At the foot of a hand soap pump, this piece lets about 1 ml of liquid soap fall into the palm at each press, and holds the outlet's check valve. Heights are from the plane where it meets the pump barrel. The barrel's socket starts 0.2 mm up and ends at 7 mm; its bore is 10 mm, narrowing 1 in 50, in a 13 mm tube, with windows in two opposite sides from 2.2 to 4.3 mm. The silicone valve has a flange 9.8 mm across and 1.3 mm thick, which lies at the socket's end and must seal the joint, and a duckbill 6 mm wide that hangs 6.4 mm below it. A hard press pushes the piece out with 50 N. It is fitted by hand, without glue. 3,000 a year.

Fitting by hand and holding 50 N points to a snap fit, moulded in polypropylene, which stretches past the catch and isn't harmed by soap.

The upper end is a plug 6 mm long, tapered like the socket and 0.08 mm oversize. It leaves 1 mm for the valve's 1.3 mm flange, so the rubber is squeezed by nearly a quarter and seals. That squeeze also pushes the two barbs back against the edges of the windows, so nothing rattles. Each barb is 0.45 mm high and 4.5 mm wide with a square back; at 50 N they bear with about 12 MPa.

The bore is 7.5 mm at the top and 7.2 mm at the collar, so the duckbill hangs free and can open. Below, it narrows to 3.5 mm to gather the soap into one stream.

A 13 mm collar stops the plug and gives the fingers a face to push on. The mould parts there; two slides form the barbs.

The model, in CadQuery:

```python
"""Nozzle."""

import cadquery as cq

RISER_D = 13.5
PLUG_D = 10
PLUG_L = 6
PASSAGE_D = 7.5
PRESS = 0.08
NOZZLE_L = 7
NOZZLE_BORE = 3.5
PLUG_TAPER, PLUG_BARB, PLUG_BARB_W, PLUG_WINDOW = 1 / 50, 0.45, 4.5, (2.2, 4.3)  # the pump's plugs snap into windows of their sockets


def turned(points):
    """A solid turned about z from its (radius, z) profile."""
    return cq.Workplane("XZ").polyline(points).close().revolve(360, (0, 0, 0), (0, 1, 0))


def plug():
    """A tight plug of the pump, from its root along z, with two square-backed barbs."""
    r, (ledge, end) = (PLUG_D + PRESS) / 2, PLUG_WINDOW
    barbs = turned(
        [(0, ledge), (r + PLUG_BARB, ledge), (r + PLUG_BARB, ledge + 0.4), (r - 0.1, end - 0.1), (0, end - 0.1)]
    ).intersect(cq.Workplane("XY").box(2 * PLUG_D, PLUG_BARB_W, PLUG_L, centered=(True, True, False)))
    core = turned([(0, 0), (r, 0), (r - PLUG_L * PLUG_TAPER / 2, PLUG_L), (0, PLUG_L)])
    return core.union(barbs)


flange_r = (RISER_D - 0.5) / 2
body = turned(
    [(0, -NOZZLE_L), (3, -NOZZLE_L), (PLUG_D / 2, -1.5), (flange_r, -1.5), (flange_r, 0), (0, 0)]
)
passage = turned(
    [
        (0, -NOZZLE_L),
        (NOZZLE_BORE / 2, -NOZZLE_L),
        ((PASSAGE_D - 0.3) / 2, -1.5),
        (PASSAGE_D / 2, PLUG_L),
        (0, PLUG_L),
    ]
)

result = body.union(plug()).cut(passage)
```
